We need a shaft that carries a gear at its foot and a propeller at its head, 400,000 a year for a toy quadcopter. From the shaft's lower end, z = 0, its neighbours are:

- a moulded gear from z 0.5 to 3.3, bore 1.54 ±0.032 mm;
- two oiled bronze bushes, bore 1.56 mm, at z 3.5 to 5.5 and 18.5 to 20.5;
- a moulded sleeve from z 20.5 to 28, bore 1.44 ±0.032 mm, with a flat 0.5 mm from the axis at z 23.8 to 28; below that its bore is round.

Gear and shaft are joined first. The pair is then pushed up through both bushes, and the sleeve goes on last.

It turns at 5,500 rpm. Torque is 5.5 mN·m, 8.2 at worst. The propeller pulls upward with 0.5 N and hits things now and then. Damp grass is likely, so it must not rust.

Torsion is no problem: 16 × 8.2 / (π × 1.5³) = 12 MPa, and somewhat more at the flat. Wear in the bushes and knocks on the propeller decide the material. Stainless 420 can be hardened and stands damp.

The shaft is cut from wire and pointed in a header, which suits this volume better than turning. It is then knurled, hardened, and ground to 1.5 mm, which leaves 0.06 mm of running clearance in the bushes. It is 28 mm long.

The lowest 3 mm is knurled to 1.6 mm, so the ridges bite into the gear's 1.54 mm bore and carry the torque. That end is too large for the bushes, so only the smooth end passes them, and the knurl stops 0.5 mm short of the lower one, or 0.3 mm when lift has taken up the end play. At the top a flat, 0.25 mm deep and 4.5 mm long, drives the sleeve. Chamfers of 0.2 mm at both ends lead into the pressed parts.

The part in CadQuery (millimetres):

```python
"""Rotor shaft. Knurled for the gear, hardened and ground, with a flat for the sleeve."""

import cadquery as cq

SHAFT_D = 1.5
SHAFT_L = 28
SHAFT_CHAMFER = 0.2
KNURL_D, KNURL_L, FLAT_DEPTH, FLAT_L = 1.6, 3, 0.25, 4.5  # the gear's end and the sleeve's; only the smooth one passes the bushes

r, head, edge = SHAFT_D / 2, KNURL_D / 2, SHAFT_CHAMFER
shaft = (
    cq.Workplane("XZ")
    .polyline([(0, 0), (head - edge, 0), (head, edge), (head, KNURL_L), (r, KNURL_L), (r, SHAFT_L - edge), (r - edge, SHAFT_L), (0, SHAFT_L)])
    .close()
    .revolve(360, (0, 0), (0, 1))
)
flat = (
    cq.Workplane("XY", origin=(r, 0, SHAFT_L - FLAT_L))
    .rect(2 * FLAT_DEPTH, SHAFT_D)
    .extrude(FLAT_L)
)

result = shaft.cut(flat)
```
